Each end of a servo motor's rotor core needs a stop for its ten magnets and a place for balancing putty of about 2 g/cm³, enough to correct 0.5 g·mm in any direction. The part sits on a 14.04 mm shaft seat in the 3 mm between the core's end face, the datum, and the end of the seat. The magnets end at the datum too, between 23.4 and 28.8 mm across, and the finished rotor is slid through a 30 mm stator bore. It turns at up to 5,000 rpm, and with two to a motor, 10,000 a year are wanted.

The ring touches the ends of the magnets, where steel would lead part of their flux from pole to pole. Aluminium does not, so it is turned from 6061 bar and drilled.

It is 28 mm across, which, less the 0.3 mm broken edge, backs 2.0 mm of the magnets' 2.7 mm height and passes the stator's bore with 1 mm a side. At 3 mm thick it fills its seat. The 14 mm bore is pressed on with 0.04 mm of interference, and broken edges help it start.

Ten 2 mm holes on a 23 mm circle take the putty. One full hole holds 9.4 mm³, or 0.22 g·mm at that radius, and filling half of the ring corrects about 0.7 g·mm. That is a short range, so the core itself must run true.

The model, in build123d:

```python
"""Balance ring."""

from math import cos, hypot, radians, sin
from build123d import *

EDGE_BREAK = 0.3
CORE_BORE = 14
BALANCE_D, BALANCE_T, BALANCE_PCD, BALANCE_HOLE, BALANCE_HOLES = 28, 3, 23, 2, 10  # holes take balancing putty


def polar(radius, angle):
    return radius * cos(radians(angle)), radius * sin(radians(angle))


def circle_of(pcd, count, first=0):
    return [polar(pcd / 2, first + 360 * k / count) for k in range(count)]


def chamfered(corners):
    """(diameter, z) points of a turned outline; a third number in a corner is its chamfer."""
    points = []
    for k, (d, z, *chamfer) in enumerate(corners):
        if not chamfer:
            points.append((d, z))
            continue
        for near in (corners[k - 1], corners[(k + 1) % len(corners)]):
            share = chamfer[0] / hypot((near[0] - d) / 2, near[1] - z)
            points.append((d + (near[0] - d) * share, z + (near[1] - z) * share))
    return points


def half_section(outside, bore=None):
    """The section of a turned piece; outside and bore are both listed from front to rear."""
    bore = bore or [(0, outside[0][1]), (0, outside[-1][1])]
    with BuildSketch(Plane.XZ) as section:
        Polygon(*[(d / 2, z) for d, z in chamfered(outside + bore[::-1])], align=None)
    return section.sketch


BALANCE_OUTSIDE, BALANCE_BORE = [(BALANCE_D, z, EDGE_BREAK) for z in (0, BALANCE_T)], [(CORE_BORE, z, EDGE_BREAK) for z in (0, BALANCE_T)]
BALANCE_SPOTS = circle_of(BALANCE_PCD, BALANCE_HOLES, 180 / BALANCE_HOLES)

with BuildPart() as ring:
    revolve(half_section(BALANCE_OUTSIDE, BALANCE_BORE), Axis.Z)
    with Locations(*BALANCE_SPOTS):
        Hole(BALANCE_HOLE / 2)

result = ring.part
```
